A roller separator has 13 bars whose open ends need closing with one piece. Take the plane of the bar ends as datum.

The separator's body is 90.5 mm outside and 73 mm inside. The ends of its 17 mm rollers stop 0.15 mm short of the datum, and this piece must keep them in. The bearing's side face is 4.85 mm beyond the datum; the whole separator can shift 0.17 mm towards it, and nothing may stick out past it.

A steel rivet stands up from each bar, on an 84 mm circle, the first 13.85° from the X axis and the rest evenly spaced. Its shank is 2 mm before setting, and its head will be formed in this piece as a 90 degree cone 3.5 mm across. Loads are only the piece's own weight and light nudges from the rollers, in oil at up to 130 °C. Quantity: 20,000 a year.

This is a flat ring that shuts the pockets and gives the rivet heads a seat. It is CW617N brass, which slides well on the roller ends, turned from tube, drilled, countersunk and tumbled.

Outside and bore follow the body, 90.5 and 73 mm. At 4.35 mm thick it stops 0.5 mm short of the bearing's side face, and still 0.33 mm short when the separator shifts.

The 13 holes are 2.1 mm, so each 2 mm shank drops in and then swells tight when it is set. The countersinks are 3.5 mm across and 0.7 mm deep, which sinks the heads flush and leaves 3.65 mm of straight hole below them. Between a countersink and the ring's outer edge, 1.5 mm of brass remains, less a 0.2 mm chamfer that breaks the edges of the outer face.

The part in CadQuery (millimetres):

```python
"""Cage cover. Flat ring that shuts the pockets; origin on its countersunk face."""

import cadquery as cq

ROLLERS = 13
ROLLER_L = 17
CAGE_OUTSIDE = 90.5
CAGE_BORE = 73
CAGE_W = 26
CAGE_CHAMFER = 0.2
POCKET_PLAY = 0.3
POCKET_L = ROLLER_L + POCKET_PLAY
SIDE_T = (CAGE_W - POCKET_L) / 2
RIVET_CIRCLE_D = 84  # outside the pitch circle, where the bars are wider
RIVET_HOLE_D = 2.1  # the shank swells to fill it
RIVET_HEAD_D = 3.5  # flush in a 90 degree countersink


def cage_ring(height):
    """Turned brass ring on z = 0, with the edges of that face broken."""
    return (
        cq.Workplane("XY")
        .circle(CAGE_OUTSIDE / 2)
        .circle(CAGE_BORE / 2)
        .extrude(height)
        .faces("<Z")
        .edges()
        .chamfer(CAGE_CHAMFER)
    )


cover = (
    cage_ring(SIDE_T)
    .faces("<Z")
    .workplane(origin=(0, 0, 0))
    .polarArray(RIVET_CIRCLE_D / 2, 180 / ROLLERS, 360, ROLLERS)
    .cskHole(RIVET_HOLE_D, RIVET_HEAD_D, 90)
)

result = cover
```
